Closing the top of a tiller's oil-filled gear case, this part also carries the handlebar column, so it sees 437 Nm when the operator leans on the grips. From the centre of the case's opening (176 mm long, 107 mm wide, rim 222 x 128 mm), rearward and right positive, M8 bolts stand at ±99 and ±50 mm; the column's foot, 49 x 60 mm, is centred at -31 and 0; a 30 mm selector bush stands at +50 and 0; an M12 x 1.5 breather plug goes in at +48 and +38; and the clutch cable's M8 adjuster passes outside the case at -110 and -72 mm with a pull of 230 N. It lives in mud and rain, and the yearly need is 4,000.

The column decides the thickness. Leaning on the grips tips it rearward, so the lid pivots on the rear rim and pulls on the front bolts, 187 mm away: 437 / 0.187 = 2.3 kN for the pair. Behind the column's foot the plate then bends with 2.34 kN x 95 mm = 222 Nm. At 10 mm thick and 128 mm wide that is 104 MPa, under half the yield of S235.

Flat S235 plate also welds well to column and bush, and 10 mm gives the M12 and M8 threads enough length without added bosses. The outline is cut from plate, 220 x 128 mm with 6 mm corners, and the threaded holes are drilled and tapped.

At the front left corner an ear, 18 mm wide, reaches out to hold the cable adjuster clear of the case wall. The bush's hole is 30.4 mm, so it drops in for welding. The bolt holes are 9 mm.

The model, in CadQuery:

```python
"""Lid. x runs rearward and y to the right, from an origin 14 mm ahead of the centre of the case's opening; z = 0 is the underside."""

import math

import cadquery as cq

SELECTOR_X = 64
LID_L = 222
LID_W = 128
LID_T = 10
LID_X = 14
FILLER = (62, 38)
LID_BOLTS = [(LID_X + x, y) for x in (-99, 99) for y in (-50, 50)]
ADJUSTER_AT = (-96, -72)
BUSH_D = 30

LID_PLAN = (LID_X, LID_L - 2, LID_W, 6)

plate = (
    cq.Workplane("XY")
    .center(LID_PLAN[0], 0)
    .box(LID_PLAN[1], LID_PLAN[2], LID_T, centered=(True, True, False))
    .edges("|Z")
    .fillet(LID_PLAN[3])
)

# ear for the clutch cable's adjuster
ear = (
    cq.Workplane("XY")
    .center(ADJUSTER_AT[0] + 4, ADJUSTER_AT[1] + 4)
    .slot2D(2 * math.hypot(4, 4) + 18, 18, 45)
    .extrude(LID_T)
)

lid = (
    plate.union(ear)
    .faces(">Z")
    .workplane(origin=(0, 0, 0))
    .pushPoints(LID_BOLTS)
    .hole(9)
    .pushPoints([ADJUSTER_AT])
    .hole(8)
    .pushPoints([(SELECTOR_X, 0)])
    .hole(BUSH_D + 0.4)
    .pushPoints([FILLER])
    .hole(12)
)

result = lid
```
